- Rests one leg of a ladder rack on a pickup's bed rail and keeps it from moving sideways.
- Datum: the leg's centre, on the part's top face; x along the rail, y inboard, z up.
- Bed rail: flat top 80 mm wide, its inner face at y = 40.
- Two uprights, 4 mm thick and 72 mm wide, stand on the part with their outer faces at x = ±31.75. M18 bolts through them reach x = 55.
- Two 20 mm sleeves for clamping hooks, upright, at x = 186 and 352, y = 54. They need support along their sides.
- Owners may instead fix it with M12 bolts, down through the rail or sideways through its inner face.
- Side force: 1,000 N against the rail's inner face.
- Rain and salt; 10,000 a year.

Resting on top and bearing on the inner face calls for an angle. The plate is 4 mm S235, blanked with a sole of 445 × 72 mm and folded down along one side.

The lip's outer face lies at y = 40, against the rail. It is 364 mm long and reaches z = -34. With 1,000 N at its lower edge it bends at 1,000 × 32 / 971 = 33 MPa. The hook sleeves are welded to its inboard face, at y = 44.

The fold starts at the sole's own edge, so the blank needs no notch beside the uprights.

Three 13.5 mm holes go through the sole and three through the lip, for M12 bolts. The first in the sole is at x = 70, so a socket passes the M18 bolts. The lip's holes are drilled after folding, 18 mm down, clear of the bend. Powder coat follows welding.

The model, in OpenSCAD:

```openscad
// Right foot plate. For the right rear and the left front leg: the lip is at +y.

$fn = 96;
eps = 0.01;

PLATE = 4;
PLAY = 1.5;  // between the uprights and the leg's 54 mm long crush tubes when slack, for weld pull and coat; in use the M18 bolts close it
CLEAR_12 = 13.5;  // ISO 273 clearance hole for M12
FOOT_CRUSH = [30, 5.5, 54];
FOOT_L = 445;
FOOT_W = 72;
HEEL_X = -(FOOT_CRUSH[2] + PLAY) / 2 - PLATE;
FOOT_HOLES_X = [70, 221, 372];  // for M12 bolts through 17/32 in holes in the bed rail; the first leaves room for a socket past the M18 bolts
LIP_X = 49;
LIP_H = 34;
LIP_HOLES_X = [93, 244, 395];
LIP_HOLE_Z = -18;  // clear of the fold
FOLD_Y = FOOT_W / 2;  // the fold starts at the heel's edge and needs no notch there
LIP_L = HEEL_X + FOOT_L - LIP_X;
LIP_Y = FOLD_Y + 2 * PLATE;
FOLD_R = 1.5 * PLATE;
FOLD_OUTER = FOLD_R + PLATE / 2;
FOLD_INNER = FOLD_R - PLATE / 2;

// Quarter arc about the fold's axis, from angle a to angle b.
function fold_arc(r, a, b, n = $fn / 4) =
    [for (i = [0:n]) let (t = a + (b - a) * i / n)
        [FOLD_Y + r * cos(t), -FOLD_OUTER + r * sin(t)]];

module foot_sole() {
    difference() {
        translate([HEEL_X, -FOOT_W / 2, -PLATE])
            cube([FOOT_L, FOOT_W, PLATE]);
        for (x = FOOT_HOLES_X)
            translate([x, 0, -PLATE - eps])
                cylinder(d = CLEAR_12, h = PLATE + 2 * eps);
    }
}

// The folded lip, with a short flat that runs into the sole.
module foot_lip() {
    translate([LIP_X, 0, 0])
        rotate([90, 0, 90])
            linear_extrude(LIP_L)
                polygon(concat(
                    [[FOLD_Y - PLATE, 0]],
                    fold_arc(FOLD_OUTER, 90, 0),
                    [[LIP_Y, -LIP_H], [LIP_Y - PLATE, -LIP_H]],
                    fold_arc(FOLD_INNER, 0, 90),
                    [[FOLD_Y - PLATE, -PLATE]]
                ));
}

module lip_holes() {
    for (x = LIP_HOLES_X)
        translate([x, LIP_Y + eps, LIP_HOLE_Z])
            rotate([90, 0, 0])
                cylinder(d = CLEAR_12, h = 2 * PLATE);
}

difference() {
    union() {
        foot_sole();
        foot_lip();
    }
    lip_holes();
}
```
